Design the servo's backbone, 1,500 a year. Positions (x, y) are from the body's centre, heights z from the servo's base, in mm.

- Body 40.8 × 20. Lid joins at z 3.0, top cover at 14.5, each sealed by 0.5 cord. Four M2 screws pass at (±17.75, ±7.5).
- Output bearing 13 × 3.5 at (−11.1, 0), underside z 12. Potentiometer below it, face z 10, M1.6 screws at (−6.5, ±6.4).
- Motor Ø17.5 × 16 at (10.4, 0), front face z 19.7, Ø6 pilot, two M1.6 countersunk screws on Ø10, at (11.18, 4.94) and (5.46, 0.78).
- Gear studs, Ø3 feet, collars at z 21.4: (6.62, 4.50), (4.93, −2.77).
- Gear pins: Ø1.5, z 14.3 to 19.4, at (−1.17, −2.60); Ø2, z 11.7 to 15, at (−2.26, 3.93).
- Gears to clear: Ø15.9 on the output, z 15.8 to 19.4; on the Ø2 pin Ø4.6 from z 15.1 and Ø10 from z 19.9 to 21.5; on the Ø1.5 pin Ø4.5 from z 19.5.
- Board, 0.8 thick, top z 4.5.
- Lead through the end wall at x −20.4, z 5, in a rubber boot with a neck 5.9 wide and 2.95 high, squeezed to 5.6 × 2.8 to seal.

The bearing takes 325 N sideways. Surroundings are wet.

The gears' centres decide the process. All pin holes, the motor's pilot and the bearing seat are cut from the deck side in one clamping, so their distances don't depend on a second set-up. At 1,500 a year, milling 6061-T6 needs no casting tool. Anodising protects it.

The bearing sits 3 mm deep in a Ø12.99 bore, on a shoulder with a Ø9 opening. The opening takes the potentiometer's pilot and lets a tool back the inner ring during assembly.

The motor enters from below and stops under a bridge 1.7 mm thick, which also holds the two studs. Its Ø17.6 bore breaks out of the 17.1 mm wide tower, and leaves 1.2 mm of wall in the body below and 0.35 mm in the lip between them. The Ø1.5 pin gets a post of its own, joined to the tower.

Ledges 0.55 mm wide carry the board's long edges. A lip of 39.1 × 18.3 mm takes the upper seal, and a recess 0.6 mm deep takes the lower one. The boot's notch is open downward, so boot and lead go in together.

The part in CadQuery (millimetres):

```python
"""Middle case."""

import math
import cadquery as cq

LENGTH, WIDTH = 40.8, 20.0
CORNER, CORNER_R = 1.4, 0.8
Z_BASE, Z_SHOULDER, Z_DECK, Z_LIP = 3.0, 14.5, 15.0, 16.1
LIP_L, LIP_W, LIP_R = 39.1, 18.3, 1.65
GLAND_W = 0.4
GLAND_H = 0.6
GLAND_EDGE = 0.15
Z_GLAND = Z_BASE + GLAND_H
SCREW_X, SCREW_Y, SCREW_HOLE = 17.75, 7.5, 2.2
OUTPUT_AT, MOTOR_AT = (-11.1, 0.0), (10.4, 0.0)
WELL_R, WELL_GAP, WELL_TO, WELL_CORNER, BOSS_TIP_R, CUTTER_CORNER = 8.35, 10.4, 3.0, 1.3, 0.8, 1.6
Z_LEDGE, Z_MOTOR, Z_BRIDGE = 19.4, 19.7, 21.4
TOWER_R, TOWER_END, TOWER_HALF, EAR_R = 9.6, 15.25, 8.45, 1.1
TOWER_STEP = 0.1
SIDE_SCALLOP = (6.9, 8.3, 11.5, 13.0, 7.55)  # four stations along X, and the half width between the middle two
END_SCALLOP = (6.5, 5.2, 14.95)  # two stations along Y, and the X between them
POST_D, POST_RELIEF, WHEEL_RELIEF = 3.6, 2.55, 5.25
MOTOR_BORE, WINDOW_D = 17.6, 6.0
Z_CEILING, BAY_HALF, SEAT_HALF, BAY_END, BAY_CORNER = 10.0, 8.15, 8.7, -19.2, 23.1
LEAD_IN, EDGE = 0.3, 0.15
PRESSURE_ANGLE = 20
STUD_FOOT = 3.0
STUD_EDGE = 0.1
# Gears: module, teeth, shift
MOTOR_PINION = (0.3, 8, 0.4)
WHEELS = {1: (0.3, 31, -0.3), 2: (0.3, 32, -0.5), 3: (0.3, 29, 0.45), 4: (0.3, 31, 0.1)}
PINIONS = {1: (0.3, 18, 0.4), 2: (0.3, 10, 0.5), 3: (0.3, 12, 0.55), 4: (0.3, 12, 0.8)}
OUTPUT_WHEEL = (0.3, 51, 0)
AXLE_D = {3: 1.5, 4: 2.0}
STUDS = (1, 2)  # the gears on shouldered studs in the bridge
DECK_SEATS = {3: (Z_LEDGE, 14.3), 4: (Z_DECK, 11.7)}  # mouth and floor
PILOT_ROOM = 0.6
GEAR1_BEARING, GEAR3_BEARING, GEAR4_BEARING = 130, -80.5, 24  # seen from the motor, from gear 4 and from the output
LOWER_OUTSIDE, LOWER_LOW = 13.0, 12.0  # open 686
SEAT_PRESS, SHOULDER_BORE = 0.01, 9.0  # the seats are bored to the middle of N7
MOTOR_PCD = 10.0
MOTOR_SCREWS = (81, 171)
SUNK_HEAD_D, SUNK_RIM, SMALL_SCREW, SMALL_HOLE = 3.0, 0.3, 1.6, 1.8  # ISO 7046 M1.6: the head is 1 high, a rim on a 90 degree cone
SUNK_RECESS_D, Z_SUNK_HEAD = 3.1, Z_BRIDGE - 0.05  # the heads lie below the bridge's face, under gear 1
POT_EAR_Y = 6.4
POT_EAR_X, POT_THREAD, POT_DRILL = 4.6, 2.8, 3.4
POT_DRILL_D = 1.25
Z_BOARD = Z_GLAND + 0.1
BOARD_T = 0.8
Z_LEAD = 5.0
BOOT_NECK = (5.6, 2.8)


def polar(radius, angle, centre=(0.0, 0.0)):
    return centre[0] + radius * math.cos(math.radians(angle)), centre[1] + radius * math.sin(math.radians(angle))


def bearing_to(a, b):
    return math.degrees(math.atan2(b[1] - a[1], b[0] - a[0]))


def level(z):
    return cq.Workplane("XY", origin=(0, 0, z))


def involute(angle):
    return math.tan(angle) - angle


def centre_distance(a, b):
    module, teeth_a, shift_a = a
    _, teeth_b, shift_b = b
    alpha = working = math.radians(PRESSURE_ANGLE)
    wanted = involute(alpha) + 2 * math.tan(alpha) * (shift_a + shift_b) / (teeth_a + teeth_b)
    for _ in range(8):
        working -= (involute(working) - wanted) / math.tan(working) ** 2
    return module * (teeth_a + teeth_b) / 2 * math.cos(alpha) / math.cos(working)


AT = {1: polar(centre_distance(MOTOR_PINION, WHEELS[1]), GEAR1_BEARING, MOTOR_AT),
      4: polar(centre_distance(PINIONS[4], OUTPUT_WHEEL), GEAR4_BEARING, OUTPUT_AT)}
AT[3] = polar(centre_distance(PINIONS[3], WHEELS[4]), GEAR3_BEARING, AT[4])
SPAN_12, SPAN_23 = centre_distance(PINIONS[1], WHEELS[2]), centre_distance(PINIONS[2], WHEELS[3])
SPAN_13 = math.dist(AT[1], AT[3])
AT[2] = polar(SPAN_23, bearing_to(AT[3], AT[1])
              - math.degrees(math.acos((SPAN_23 ** 2 + SPAN_13 ** 2 - SPAN_12 ** 2) / (2 * SPAN_23 * SPAN_13))), AT[3])
CORNERS = [(x, y) for x in (-SCREW_X, SCREW_X) for y in (-SCREW_Y, SCREW_Y)]
MOTOR_SCREWS_AT = [polar(MOTOR_PCD / 2, angle, MOTOR_AT) for angle in MOTOR_SCREWS]
POT_SCREWS_AT = [(OUTPUT_AT[0] + POT_EAR_X, y) for y in (-POT_EAR_Y, POT_EAR_Y)]
Z_SUNK_SEAT = Z_SUNK_HEAD - SUNK_RIM


def place(edge):
    """Where an upright edge stands in plan."""
    centre = edge.Center()
    return centre.x, centre.y


def lip_outline(more=0.0):
    return cq.Sketch().rect(LIP_L + 2 * more, LIP_W + 2 * more).vertices().fillet(LIP_R + more).reset()


def lip(low, high, more=0.0):
    return level(low).placeSketch(lip_outline(more)).extrude(high - low)


def tower(low, high, more=0.0):
    """The motor bridge: round toward the gears, scalloped at its sides and end."""
    (x0, x1, x2, x3, waist), (y0, y1, end) = SIDE_SCALLOP, END_SCALLOP
    half, radius, far = TOWER_HALF + more, TOWER_R + more, TOWER_END + more
    start = (MOTOR_AT[0] - math.sqrt(radius ** 2 - half ** 2), half)
    side = [start, (x0, half), (x1, waist + more), (x2, waist + more), (x3, half), (far, half), (far, y0), (end + more, y1)]
    ears, blends = side[4:6], side[:4] + side[6:]

    def stands_on(points):
        return lambda e: any(math.dist((place(e)[0], abs(place(e)[1])), p) < 1e-3 for p in points)

    return (
        level(low)
        .polyline(side + [(x, -y) for x, y in side[::-1]])
        .threePointArc((MOTOR_AT[0] - radius, 0), start)
        .close()
        .extrude(high - low)
        .edges("|Z").filter(stands_on(ears)).fillet(EAR_R + more)
        .edges("|Z").filter(stands_on(blends)).fillet(CUTTER_CORNER)
    )


def tower_foot(low, high):
    """The tower's wall, joined to the post of gear 3."""
    post = (
        level(low)
        .transformed(offset=(AT[3][0], AT[3][1], 0), rotate=(0, 0, bearing_to(AT[3], MOTOR_AT)))
        .center(0.75 * POST_D, 0)
        .slot2D(2.5 * POST_D, POST_D)
        .extrude(high - low)
    )
    return (
        tower(low, high, TOWER_STEP)
        .union(post)
        .edges("|Z")
        .filter(lambda e: POST_D / 2 + 0.1 < math.dist(place(e), AT[3]) < POST_D)
        .fillet(CUTTER_CORNER)
    )


def rim(low, high):
    """The lip less the sunken deck under the gears, which opens between the two screw bosses at the cable end."""
    x, y = OUTPUT_AT
    well = (
        level(low)
        .moveTo(x, y - WELL_R)
        .lineTo(WELL_TO, y - WELL_R)
        .lineTo(WELL_TO, y + WELL_R)
        .lineTo(x, y + WELL_R)
        .threePointArc((x - WELL_R, y), (x, y - WELL_R))
        .close()
        .extrude(high - low)
        .cut(tower_foot(low, high))
        .edges("|Z and >X")
        .fillet(WELL_CORNER)
    )
    gap = level(low).center(x - LENGTH / 4, y).rect(LENGTH / 2, WELL_GAP).extrude(high - low)
    return (
        lip(low, high)
        .cut(well)
        .cut(gap)
        .edges("|Z")
        .filter(lambda e: abs(abs(place(e)[1]) - WELL_GAP / 2) < 1e-3 and place(e)[0] < x)
        .fillet(BOSS_TIP_R)
    )


def bay(low, high, half):
    """A room from the cable end to the motor, its corners cut off to clear the case screws."""
    side = [(MOTOR_AT[0], half), (half - BAY_CORNER, half), (BAY_END, BAY_CORNER + BAY_END)]
    return (
        level(low)
        .polyline(side + [(x, -y) for x, y in side[::-1]])
        .close()
        .extrude(high - low)
        .edges("|Z")
        .filter(lambda e: place(e)[0] < 0)
        .fillet(CUTTER_CORNER)
    )


def drilled(points, z, way, diameter, depth):
    """Holes from height z, up (way 1) or down (-1)."""
    return level(z).pushPoints(points).circle(diameter / 2).extrude(way * depth)


def cones(points, z, way, diameter, tip, height):
    cone = cq.Solid.makeCone(diameter / 2, tip / 2, height, cq.Vector(0, 0, 0), cq.Vector(0, 0, way))
    return level(z).pushPoints(points).eachpoint(cone)


def lead_in(points, z, way, diameter, size=LEAD_IN):
    """A 45 degree chamfer at the mouths of holes that run up (way 1) or down (-1) from z."""
    return cones(points, z, way, diameter + 2 * size, diameter, size)


case = (
    level(Z_BASE)
    .rect(LENGTH, WIDTH)
    .extrude(Z_SHOULDER - Z_BASE)
    .edges("|Z").chamfer(CORNER)
    .edges("|Z").fillet(CORNER_R)
    .faces(">Z").edges().chamfer(EDGE)
    .union(lip(Z_SHOULDER, Z_DECK))
    .union(rim(Z_DECK, Z_LIP))
)

# Motor tower and bridge
bridge = (
    tower(Z_LEDGE, Z_BRIDGE)
    .cut(drilled([AT[4]], Z_LEDGE, 1, 2 * WHEEL_RELIEF, Z_BRIDGE - Z_LEDGE))
    .cut(drilled([AT[3]], Z_LEDGE, 1, 2 * POST_RELIEF, Z_BRIDGE - Z_LEDGE))
)
case = case.union(tower_foot(Z_LIP, Z_LEDGE)).union(bridge).faces(">Z").edges().chamfer(EDGE)

# Seal gland, board seat, electronics bay and boot notch
gland_mouth = (  # the chamfer that leads a case seal into the gland
    level(Z_BASE)
    .placeSketch(lip_outline(GLAND_W + GLAND_EDGE), lip_outline(GLAND_W).moved(cq.Location((0, 0, GLAND_EDGE))))
    .loft(ruled=True)
)
boot_notch = (
    level(Z_BASE)
    .center(-LENGTH / 2, 0)
    .rect(4, BOOT_NECK[0])
    .extrude(Z_LEAD + BOOT_NECK[1] / 2 - Z_BASE)
)
case = (
    case
    .cut(lip(Z_BASE, Z_GLAND, GLAND_W))
    .cut(bay(Z_BASE, Z_BOARD + BOARD_T, SEAT_HALF))
    .cut(bay(Z_BASE, Z_CEILING, BAY_HALF))
    .cut(gland_mouth)
    .cut(boot_notch)
)

# The motor's bore breaks out of the tower at both sides and at the end
case = (
    case
    .cut(drilled([MOTOR_AT], Z_BASE, 1, MOTOR_BORE, Z_MOTOR - Z_BASE))
    .cut(drilled([MOTOR_AT], Z_BRIDGE, -1, WINDOW_D, Z_BRIDGE - Z_LEDGE))
    .cut(drilled(MOTOR_SCREWS_AT, Z_BRIDGE, -1, SMALL_HOLE, Z_BRIDGE - Z_LEDGE))
    .cut(drilled(MOTOR_SCREWS_AT, Z_BRIDGE, -1, SUNK_RECESS_D, Z_BRIDGE - Z_SUNK_SEAT))
    .cut(lead_in(MOTOR_SCREWS_AT, Z_SUNK_SEAT, -1, SMALL_HOLE, (SUNK_HEAD_D - SMALL_HOLE) / 2))
)

# Lower bearing seat and the potentiometer's pilot and screws
case = (
    case
    .cut(drilled([OUTPUT_AT], Z_DECK, -1, LOWER_OUTSIDE - SEAT_PRESS, Z_DECK - LOWER_LOW))
    .cut(lead_in([OUTPUT_AT], Z_DECK, -1, LOWER_OUTSIDE - SEAT_PRESS))
    .cut(drilled([OUTPUT_AT], Z_DECK, -1, SHOULDER_BORE, Z_DECK - Z_CEILING))
    .cut(drilled(POT_SCREWS_AT, Z_CEILING, 1, SMALL_SCREW, POT_THREAD))
    .cut(drilled(POT_SCREWS_AT, Z_CEILING, 1, POT_DRILL_D, POT_DRILL))
    .cut(cones(POT_SCREWS_AT, Z_CEILING + POT_DRILL, 1, POT_DRILL_D, 0, POT_DRILL_D / 2 / math.tan(math.radians(70))))
)

# The studs stop on their collars, the pins on the floors of their holes
studs_at = [AT[n] for n in STUDS]
case = (
    case
    .cut(drilled(studs_at, Z_BRIDGE, -1, STUD_FOOT, Z_BRIDGE - Z_LEDGE))
    .cut(lead_in(studs_at, Z_BRIDGE, -1, STUD_FOOT, STUD_EDGE))
)
for n, (mouth, floor) in DECK_SEATS.items():
    case = (
        case
        .cut(drilled([AT[n]], mouth, -1, AXLE_D[n], mouth - floor))
        .cut(lead_in([AT[n]], mouth, -1, AXLE_D[n], EDGE))
    )
case = (
    case
    .cut(drilled([AT[4]], DECK_SEATS[4][1], -1, AXLE_D[3], PILOT_ROOM))
    .cut(drilled(CORNERS, Z_LIP, -1, SCREW_HOLE, Z_LIP - Z_BASE))
)

result = case
```
